The robot's head is a friendly ball with round ear pods, 200 a year, painted, with no visible joints. Datum: the neck's axis at the chin; sizes in mm.

- Chin: a collar of 90 outside and 82 inside is bonded on below.
- A 25 square neck tube comes up through the chin to 106. A steel bracket, 96 wide, ties the head to it. Two M4 screws from below, 12 either side and 26 ahead, hold its foot on the floor of the head.
- Face: an LED board, 130 × 92, stands 60 ahead, its middle 99 up. It goes in from the front.
- Visor: tinted, 168 × 126 with 38 corner radii, 1.6 thick, curved like the head. It looks 14 degrees downward and comes off for repairs.
- Ears: a perforated disc, 79 across and 2 thick, lies sunk in each pod.

The head carries only itself.

Ball, pods and neck stub form one hollow body, moulded rotationally in PA6 with a 4 mm wall. Two formed halves would show a joint across the face or the ears.

The ball is 248 mm wide and 242 mm high. The visor lies in a recess 1.2 mm deep and 0.6 mm larger all round. Inside it the window is 152 × 110 mm, which leaves a ledge 8 mm wide to bond to. Through this window go the bracket and the LED board, so the head needs no other door.

The pods end flat, 141 mm from the axis. Their openings are 74 mm, so the 79 mm discs are bonded from behind and sit below the rim. The chin keeps a floor with a 44 mm hole for the neck tube and its cable, and two 4.5 mm holes for the bracket's screws. Flared roots let the powder melt evenly into the pods.

The part in build123d (millimetres):

```python
"""Head. Ball, ear pods and the recess for the visor in one.

Drawn where it stands in the robot: z = 0 is the floor, and the brief's datum, the neck's axis at the chin, lies at (0, 0, 1350). The front is -y, the left +x.
"""

import functools
import math
from build123d import *

WALL = 4
EDGE = 6
CORNER_FILL = 2.2
NECK_R, CHIN_Z = 45, 1350
HEAD_Z, HEAD_R, HEAD_HALF, HEAD_FULLNESS = 1479, 124, 121, 2.2
EAR_Z, EAR_X, EAR_R, EAR_HOLE = 1488, 141, 46, 74
VISOR_W = 168
VISOR_H = 126
VISOR_R = 38
VISOR_DIP = 14
VISOR_LEDGE, VISOR_SEAT, VISOR_GAP = 8, 1.2, 0.6
CLEAR = {3: 3.4, 4: 4.5, 5: 5.5, 6: 6.6, 8: 9}  # clearance holes, ISO 273
WHEEL_D = 150
AXLE_Z = WHEEL_D / 2
NECK_HOLE = 44
HEAD_FOOT_SCREWS = ((-12, -26), (12, -26))
SIDES = (1, -1)  # left, right
UPSIDE_DOWN = Rot(180, 0, 0)
FACE = Plane(Pos(0, 0, HEAD_Z) * Rot(90 + VISOR_DIP, 0, 0))  # z looks out of the visor


def outward(side, x, y=0, z=AXLE_Z):
    """A place on that side whose z looks outward and whose x looks up."""
    return Plane((side * x, y, z), x_dir=(0, 0, 1), z_dir=(side, 0, 0)).location


def turned(section, wall, axis, cut):
    """The solid that a section sweeps round an axis, after it has shrunk by wall and been cut there."""
    with BuildSketch() as half:
        add(section)
        if wall:
            offset(amount=-wall)
        split(bisect_by=cut)
    return Solid.revolve(half.face(), 360, axis)


UPRIGHT = Plane.YZ.location  # stands a body that was turned about y on end


@functools.cache
def ball(depth=0):
    """The ball of the head, or what lies so deep under its skin."""
    wide, high = HEAD_R - depth, HEAD_HALF - depth
    angles = [math.radians(a) for a in range(-90, 91, 15)]
    reach = [(abs(math.cos(a)) ** HEAD_FULLNESS + abs(math.sin(a)) ** HEAD_FULLNESS) ** (-1 / HEAD_FULLNESS) for a in angles]
    with BuildSketch() as section:
        with BuildLine():
            Spline(*[(round(wide * r * math.cos(a), 6), HEAD_Z + high * r * math.sin(a)) for a, r in zip(angles, reach)], tangents=((1, 0), (-1, 0)))
            Line((0, HEAD_Z + high), (0, HEAD_Z - high))
        make_face()
    return UPRIGHT * Solid.revolve(section.face(), 360, Axis.Y)


def drum(radius, end, length, foot, edge, wall):
    """A drum along y that ends flat at end, and flares into the ball of the head from length before it."""
    with BuildSketch() as section:
        with BuildLine():
            side = Line((radius, end), (radius + 1, end - length))
            flare = JernArc(side @ 1, side % 1, foot, 50)
            root = PolarLine(flare @ 1, 18, direction=flare % 1)
            Polyline(root @ 1, root @ 1 + Vector(0, -20), (-radius, (root @ 1).Y - 20), (-radius, end), (radius, end))
        make_face()
        if edge:
            fillet(section.vertices().group_by(Axis.Y)[-1].sort_by(Axis.X)[-1], edge)
    return turned(section.sketch, wall, Axis.Y, Plane.YZ)


def prism(plane, width, height, radius, start, end):
    """A rounded rectangle on a plane, drawn from start to end along its z."""
    with BuildSketch(plane.offset(start)) as outline:
        RectangleRounded(width, height, radius)
    return Solid.extrude(outline.sketch.face(), plane.z_dir * (end - start))


def visor_prism(grow):
    return prism(FACE, VISOR_W + 2 * grow, VISOR_H + 2 * grow, VISOR_R + grow, 0, 2 * HEAD_R)


@functools.cache
def head_body(wall=0):
    recess = visor_prism(VISOR_GAP + wall).cut(ball(VISOR_SEAT + wall)).solid()
    if wall:
        recess = recess.fillet(wall + 0.15, recess.faces().sort_by_distance(FACE.origin + FACE.z_dir * HEAD_R)[0].outer_wire().edges())
    ear, stub = drum(EAR_R, EAR_X, 17, 12, EDGE, wall), drum(NECK_R, HEAD_Z - CHIN_Z, 7, 10, 0, wall)
    if wall:
        stub = stub.fillet(CORNER_FILL, stub.faces().sort_by(Axis.Y)[-1].edges())
    with BuildPart() as body:
        add(ball(wall))
        add(recess, mode=Mode.SUBTRACT)
        add([Pos(0, 0, EAR_Z) * Rot(0, 0, -90 * side) * Rot(0, 90, 0) * ear for side in SIDES])
        add(Pos(0, 0, HEAD_Z) * Rot(0, 0, 70) * Rot(-90, 0, 0) * stub)
    return body.solid()


def bore(places, diameter, depth, above=1):
    """Holes into the piece that is being built, down the z of each place."""
    with Locations(*[place * Pos(0, 0, (above - depth) / 2) for place in places]):
        Cylinder(diameter / 2, depth + above, mode=Mode.SUBTRACT)


def level(points, z, turn=Rot(0, 0, 0)):
    return [Pos(x, y, z) * turn for x, y in points]


HEAD_HOLES = [
    ([outward(side, EAR_X, 0, EAR_Z) for side in SIDES], EAR_HOLE),
    (level([(0, 0)], CHIN_Z, UPSIDE_DOWN), NECK_HOLE),
    (level(HEAD_FOOT_SCREWS, CHIN_Z, UPSIDE_DOWN), CLEAR[4]),
]

outside, room, window = head_body(), head_body(WALL), visor_prism(-VISOR_LEDGE)
with BuildPart() as head:
    add(outside)
    add(room, mode=Mode.SUBTRACT)
    add(window, mode=Mode.SUBTRACT)
    for places, diameter in HEAD_HOLES:
        bore(places, diameter, WALL + 1)

result = head.part
```
